When a pool robot skims, surface water and leaves enter through this duct in its rear wall and pass into the filter basket. Take as datum the plane of two screw bosses, 40 mm to each side of the duct's centre. The wall's window is 66.5 × 27.7 mm; the basket's port, 58 × 21 mm, lies in a wall 25 mm inward at mid-height that leans 7.5° outward toward its top. A hand-set gate, 59.8 mm wide, turns 90° on 3 mm pins, 4 mm outward of the datum and 7.5 mm below centre. Its three square cams have flats 3.6 mm from the axis and rounded corners that reach 4.5 mm; the duct must hold the gate both shut and open. A brush turns 16 mm below centre. It works in chlorinated water and sun, 20,000 a year.

The duct has to pass leaves and also act as the gate's detent, so I make the spring from the duct itself. ASA bends enough for that and stands the sun.

The bore is about 60.8 × 22.4 mm at the mouth, with walls near 2.5 mm. A step under the roof gives the gate a face to shut on and leaves about 20 mm of height behind it. It runs on to the inner end, so the roof is about 4.3 mm thick over 26 mm of length: it cools (4.3/2.5)² = 3 times as slowly as the other walls, and may sink or pull the duct out of true. The first mouldings must be measured there. The inner end is cut to the basket's slope with 0.4 mm of gap.

Two slits free a tongue in the sill, 22 mm wide, 23 mm long and 2.4 mm thick. A cam's corner presses it down by about 0.8 mm, 18 mm from its root: strain 3 × 2.4 × 0.8/(2 × 18²) = 0.9 %, which ASA bears repeatedly. Even bent, the tongue stays above the brush.

Two ears 2.5 mm thick take the screws. The holes for the pins are 2.91 mm, for a press fit; two side pins in the mould form them.

CAD program (build123d, mm):

```python
"""Skimmer mouth. A duct through the rear wall to the basket's upper port. To skim, the robot backs up a wall and stays at the waterline, tail up: the mouth then faces up,
a weir just under the surface, and the pumps lie 200 mm below it. The mouth is so narrow that two thirds of the flow still pass under the floor.
It is drawn in its place in the robot: x points out of the rear wall, z up. The screw bosses' plane, the brief's datum, is x = 169; the duct's centre is at y = 0, z = 99."""

import math
from build123d import *

WALL = 2.5
MOUTH_Z = (88, 110)
MOUTH_X = 178
MOUTH_HALF = 30
EAR_X = 169
MOUTH_EAR = 40
GATE_AXIS = (173, 91.5)
TONGUE_X = 155
TONGUE_HALF = 11
BASKET_ROWS = [(23, 9.5, 118.5, 115.5, 28, 16), (72, 8.6, 140.5, 116.4, 29, 24), (175, 7, 154, 118.3, 30, 35)]


def tan(degrees):
    return math.tan(math.radians(degrees))


def across(points, y0=-200, y1=200):
    """A side profile of (x, z) points, drawn out across the robot."""
    return Solid.extrude(Face(Wire.make_polygon([(x, y0, z) for x, z in points])), (0, y1 - y0, 0))


def box(x0, x1, y0, y1, z0, z1):
    return Solid.make_box(abs(x1 - x0), abs(y1 - y0), abs(z1 - z0), Plane((min(x0, x1), min(y0, y1), min(z0, z1))))


def peg(at, diameter, length, way=(0, 0, 1), draft=0.75):
    """A round boss or core pin that narrows along `way`."""
    plane = Plane(at, z_dir=way)
    return Solid.make_cone(diameter / 2, diameter / 2 - length * tan(draft), length, plane) if draft else Solid.make_cylinder(diameter / 2, length, plane)


def pad(x0, x1, y0, y1, z0, z1, r=0.0, draft=1.0, plane=Plane.XY):
    """A block with round corners that narrows from z0 to z1."""
    wires = []
    for z, less in ((z0, 0), (z1, abs(z1 - z0) * tan(draft))):
        a, b, c, d = min(x0, x1) + less, max(x0, x1) - less, min(y0, y1) + less, max(y0, y1) - less
        wire = Wire.make_polygon([(a, c, z), (b, c, z), (b, d, z), (a, d, z)])
        wires.append(plane * (Face(wire).fillet_2d(max(r - less, 0.3), wire.vertices()).outer_wire() if r else wire))
    return Solid.make_loft(wires, ruled=True)


def basket_rear(z):
    (z0, _, x0, *_), (z1, _, x1, *_) = BASKET_ROWS[1:]
    return x0 + (x1 - x0) * (z - z0) / (z1 - z0)


def tongue_slits():
    """They free a springy tongue in the sill of the skimmer's mouth."""
    return [pad(way * TONGUE_HALF, way * (TONGUE_HALF + 1.4), MOUTH_Z[0] - 4, MOUTH_Z[0] + 1, MOUTH_X + 1, TONGUE_X, 0, 0.6, Plane.YZ) for way in (-1, 1)]


low, high = MOUTH_Z
with BuildPart() as mouth:
    add(pad(-MOUTH_HALF - 3, MOUTH_HALF + 3, low - 2.6, high + 2.6, MOUTH_X, 140, 2.5, 0.6, Plane.YZ))
    add(pad(-MOUTH_EAR - 5.5, MOUTH_EAR + 5.5, (low + high) / 2 - 5.5, (low + high) / 2 + 5.5, EAR_X, EAR_X + WALL, 5, 0, Plane.YZ))
    add(pad(-MOUTH_HALF - 0.4, MOUTH_HALF + 0.4, low - 0.2, high + 0.2, MOUTH_X + 1, 139, 0, 0.6, Plane.YZ), mode=Mode.SUBTRACT)
    add([across([(130, 80), (basket_rear(80) + 0.4, 80), (basket_rear(120) + 0.4, 120), (130, 120)]), *tongue_slits()], mode=Mode.SUBTRACT)
    add(across([(GATE_AXIS[0] - 1.3, high - 1.7), (GATE_AXIS[0] - 1.3, high + 0.5), (140, high + 0.5), (140, high - 2.05)], -MOUTH_HALF - 0.5, MOUTH_HALF + 0.5) & box(basket_rear(high) + 0.4, 200, -99, 99, 0, 200))    # the gate shuts on this step
    add([peg((EAR_X - 1, y, (low + high) / 2), 3.9, 5, (1, 0, 0), 0) for y in (-MOUTH_EAR, MOUTH_EAR)], mode=Mode.SUBTRACT)
    add(peg((GATE_AXIS[0], -MOUTH_HALF - 6, GATE_AXIS[1]), 2.91, 2 * MOUTH_HALF + 12, (0, 1, 0), 0), mode=Mode.SUBTRACT)

result = mouth.part
```
